A steel box on the deck of a firefighting robot holds the electronics of its water cannon. Design the cover for its open side.

- Box face: 220 wide, 200 high.
- Captive M4 nuts at ±101 from the middle, 13 and 187 above the bottom edge.
- Between box and cover lies a foam gasket, 3 thick, squeezed to 2; spacers at the screws set that gap.
- Exposed to hose spray, soot and knocks; IP65.
- Comes off for work on the board inside.
- One per robot, 200 robots a year.

Nothing is mounted on this cover, so it can stay a flat sheet: 2 mm S235, laser-cut, deburred and painted. A folded rim would stiffen it, but it would add bends to a part that only presses on foam.

It measures 220 × 198, which keeps it 1 mm inside the box at top and bottom, with corners rounded to 2. The four holes are 4.5, giving the M4 screws half a millimetre of play to find their nuts. Each leaves 6.75 mm of metal to the side edge.

The spacers stop the screws from crushing the foam or dishing the sheet. The long spans, 202 mm between screws across and 174 up, are the weak point. Whether the foam stays shut midway has to be proved with a water jet.

The model, in CadQuery:

```python
"""Control box lid."""

import cadquery as cq

CASE_W = 220
CASE_H = 200
CASE_T = 2
CASE_SCREWS = [(s * 101, z) for s in (-1, 1) for z in (13, CASE_H - 13)]

result = (
    cq.Workplane("XY")
    .center(0, CASE_H / 2)
    .rect(CASE_W, CASE_H - 2)
    .extrude(CASE_T)
    .edges("|Z")
    .fillet(2)
    .cut(cq.Workplane("XY").pushPoints(CASE_SCREWS).circle(4.5 / 2).extrude(CASE_T))
)
```
